At the right outer corner of a pair of glasses, a gold-coloured piece covers the rim's split and carries the temple. Take the rim screw's axis, level with the split, as datum. The upper lock block offers a flat front 1.5 mm ahead of it, 2.6 mm wide and 1.7 mm high. The lower block and the rim below the split must stay free to move down by 2 mm. The lens begins 2.3 mm inboard and may not be covered. The temple's end butts against this piece 6.2 mm behind the datum, with its outer face 5.9 mm outboard and centred 0.2 mm below it, and leaves at 84 degrees to the block's flat front as seen from above. It also falls 6 degrees toward the ear from square to the lens, since the rims' bottoms lean toward the cheeks. Inside, a hinge needs a flat face 1.8 mm in from that outer face, reaching 5 mm forward of the butt. The ear's 0.7 N acts 96 mm behind the butt. 20,000 a year, worn against sweat.

The piece must hold the temple yet leave the rim free to open, so it is brazed to the upper lock alone. Its back has a flat seat there, and below the seat it steps forward by 0.4 mm, too wide a gap for braze filler to cross.

From the front it turns back through 84 degrees round an inner radius of 2.4 mm, then runs straight for 5.7 mm. That gives the hinge its flat inner face and the temple a square end to stop against. The section is 3 mm high and 1.8 thick, with two 0.8 mm radius beads and a groove between them that run unbroken round the corner. The inboard end is cut flush with the rim's inner edge.

Metal injection moulding in stainless 316 makes the beads and the stepped seat together, at a volume that carries the tool. Plating and lacquer follow brazing.

CAD program (FreeCAD, mm):

```python
"""Right end piece, worked out as the left one and mirrored at the end.
The origin is on the back face at mid-height, where the corner starts: 1.2 mm outboard of the rim screw's axis,
1.4 mm ahead of it and 0.4 mm above the split. In the result x points outboard, y to the front and z up, leaning with the temple."""

import math
import FreeCAD as App
import Part
from FreeCAD import Vector

SPLIT, SPLIT_ANGLE = (24.7, 7.9), 13  # where the rim opens, and the way its edge faces there
LENS_CURVE = 130
LENS_CROWN = 2.3  # middle of the lens ahead of its edge
RIM_FACE = 0.9
GROOVE_DEPTH = 0.4
RIM_WALL = RIM_FACE - GROOVE_DEPTH
WRAP, TILT = 4, 6  # face-form angle, and pantoscopic tilt: the rims' bottoms lean toward the cheeks
LOCK_WIDTH = 2.8
LOCK_DEPTH = 3
END_AT, END_RISE = (27.7, 8.7), 2.5  # where the corner starts; it rises outward, so the folded temples cross
END_HEIGHT, BEAD_R, BEAD_GROOVE_R = 3, 0.8, 0.2
END_FRONT, END_CORNER = 4.5, 2.4
END_THICK, END_RETURN, END_SEAT, SPLAY = 1.8, 5.7, 0.1, 2
END_RELIEF = 0.4  # it stands clear of the saw cut and the lower lock, too far for filler to cross


def split_edge():
    """The place on the lens edge where the rim opens: x out of the lens, y to the wearer, z along the edge.
    The outline is cast on the lens's sphere from its far pole."""
    a = math.radians(SPLIT_ANGLE)
    pole = Vector(0, 2 * LENS_CURVE - LENS_CROWN, 0)
    ray = (Vector(SPLIT[0], 0, SPLIT[1]) - pole).normalize()
    flat_x = Vector(math.cos(a), 0, math.sin(a))
    flat_z = Vector(-math.sin(a), 0, math.cos(a))
    x, z = (v - ray * (2 * v.dot(ray)) for v in (flat_x, flat_z))
    slope = math.degrees(math.acos(1 - LENS_CROWN / LENS_CURVE))
    origin = pole - ray * (2 * LENS_CURVE * ray.y)
    rotation = App.Rotation(x, z.cross(x), z, "ZXY")
    return App.Placement(origin, rotation * App.Rotation(Vector(0, 0, 1), -slope))


EDGE = split_edge()
LOCK = EDGE * App.Placement(Vector(RIM_WALL + LOCK_WIDTH / 2, 0, 0), App.Rotation())
END = App.Placement(
    Vector(END_AT[0], LOCK.Base.y - LOCK_DEPTH / 2 + END_SEAT, END_AT[1]),
    App.Rotation(Vector(1, 0, 0), -TILT) * App.Rotation(Vector(0, 1, 0), -END_RISE),
)
END_TURN = 90 - WRAP - SPLAY


def make_end_piece():
    turn = math.radians(END_TURN)
    start = Vector(-END_FRONT, 0, 0)
    corner_start = Vector(0, 0, 0)
    corner_mid = Vector(END_CORNER * math.sin(turn / 2), END_CORNER * (1 - math.cos(turn / 2)), 0)
    corner_end = Vector(END_CORNER * math.sin(turn), END_CORNER * (1 - math.cos(turn)), 0)
    tip = corner_end + Vector(math.cos(turn), math.sin(turn), 0) * END_RETURN
    path = Part.Wire([
        Part.LineSegment(start, corner_start).toShape(),
        Part.Arc(corner_start, corner_mid, corner_end).toShape(),
        Part.LineSegment(corner_end, tip).toShape(),
    ])

    # two beads along the front, with a rounded groove between them
    bead_y, bead_z = BEAD_R - END_THICK, END_HEIGHT / 2 - BEAD_R
    reach = BEAD_R + BEAD_GROOVE_R
    groove_mid_y = bead_y - math.sqrt(reach**2 - bead_z**2) + BEAD_GROOVE_R
    groove_y = bead_y - math.sqrt(reach**2 - bead_z**2) * BEAD_R / reach
    groove_z = bead_z * BEAD_GROOVE_R / reach
    back_bottom = Vector(-END_FRONT, 0, -END_HEIGHT / 2)
    bead_bottom = Vector(-END_FRONT, bead_y, -END_HEIGHT / 2)
    groove_bottom = Vector(-END_FRONT, groove_y, -groove_z)
    groove_top = Vector(-END_FRONT, groove_y, groove_z)
    bead_top = Vector(-END_FRONT, bead_y, END_HEIGHT / 2)
    back_top = Vector(-END_FRONT, 0, END_HEIGHT / 2)
    profile = Part.Wire([
        Part.LineSegment(back_bottom, bead_bottom).toShape(),
        Part.Arc(bead_bottom, Vector(-END_FRONT, -END_THICK, -bead_z), groove_bottom).toShape(),
        Part.Arc(groove_bottom, Vector(-END_FRONT, groove_mid_y, 0), groove_top).toShape(),
        Part.Arc(groove_top, Vector(-END_FRONT, -END_THICK, bead_z), bead_top).toShape(),
        Part.LineSegment(bead_top, back_top).toShape(),
        Part.LineSegment(back_top, back_bottom).toShape(),
    ])
    end = path.makePipeShell([profile], True, False, 1)

    lock_front = END.inverse() * LOCK * App.Placement(
        Vector(LOCK_WIDTH / 2 + END_RELIEF, -LOCK_DEPTH / 2, 0), App.Rotation()
    )
    # flat seat on the upper lock
    seat = Part.makeBox(
        2 * END_FRONT, END_THICK, 3 * END_HEIGHT,
        Vector(-2 * END_FRONT, 0, -1.5 * END_HEIGHT),
    )
    seat.Placement = lock_front
    # clearance at the lower lock
    relief = Part.makeBox(
        2 * END_FRONT, END_THICK, END_HEIGHT,
        Vector(-2 * END_FRONT, -END_RELIEF, END_RELIEF - END_HEIGHT),
    )
    relief.Placement = lock_front
    # flush with the rim's inner edge
    inside = Part.makeBox(
        2 * END_FRONT, 3 * END_HEIGHT, 3 * END_HEIGHT,
        Vector(-GROOVE_DEPTH - 2 * END_FRONT, -1.5 * END_HEIGHT, -1.5 * END_HEIGHT),
    )
    inside.Placement = END.inverse() * EDGE
    return end.cut(seat).cut(relief).cut(inside).removeSplitter()


end_piece = make_end_piece()

result = end_piece.mirror(Vector(0, 0, 0), Vector(0, 1, 0))
Part.show(result)
```
